At the undriven end of a vacuum cleaner's roller, a 4 x 9 x 4 mm ball bearing has to stay on the roller when the user takes it out to cut off hair. This pin joins the two: it is pressed into a 3.90 mm hole, 8 mm deep, in the roller's plastic hub, and the bearing sits 5.7 to 9.7 mm out from the hub's face, held there on the pin by retaining compound. Beyond the bearing there is room 2.3 mm long and 7.2 mm across, and the bearing's outer ring starts at 5.66 mm diameter. The bearing may load the pin with 12.5 N, half the cleaner's weight; yearly need, 200,000.

The pin has to carry a bearing on a short overhang and keep it from sliding off. A plain pin with a head does both, and cold heading makes it in one blow from C10C wire, which is then zinc plated.

The shank is 3.96 mm, a sliding fit in the bearing and 0.06 larger than the hub's hole, where the press fit grips the plastic. It is 17.7 mm long, which fills the 8 mm hole and reaches the bearing's outer face.

The head is 5.0 mm across, so it holds the inner ring, and 1.2 mm thick, which fits the room. It covers 0.5 mm of the inner ring all round and leaves 0.33 mm to the outer one. A 5.6 mm head would cover the whole inner ring, but clear the outer ring by only 0.03 mm a side, and a cold-headed head can sit 0.1 mm off its shank's centre, so it could rub there. At the hub's face, 7.7 mm from the bearing's middle, 12.5 N bends the pin to 16 MPa.

The model, in OpenSCAD:

```openscad
/*
Idle pin. Its head keeps the 684 bearing on the roller.

z = 0 is the head's underside, 9.7 mm out from the hub's face, and z points away from the hub.
HUB_X (the hub's face) and IDLE_X (the bearing's near face) are measured from the middle of the cleaner's floor head.
*/

$fn = 96;

HUB_X = 110;
DOG_D = 3.96;
IDLE_X = 115.7;
IDLE_HOLE = 8;
IDLE_HEAD = [5.0, 1.2];  // clears the bearing's outer ring by 0.33 a side, as the head may sit 0.1 off centre
IDLE_L = IDLE_X + 4 - HUB_X + IDLE_HOLE;

module headed_pin(length, d, head, height, fillet = 0.6) {
    rotate_extrude()
        polygon(concat(
            [[0, height]],
            [for (a = [90 : -3.75 : 0])
                [head / 2 - fillet + fillet * cos(a), height - fillet + fillet * sin(a)]],
            [
                [head / 2, 0],
                [d / 2, 0],
                [d / 2, 0.4 - length],
                [d / 2 - 0.3, -length],
                [0, -length],
            ]
        ));
}

headed_pin(IDLE_L, DOG_D, IDLE_HEAD[0], IDLE_HEAD[1]);
```
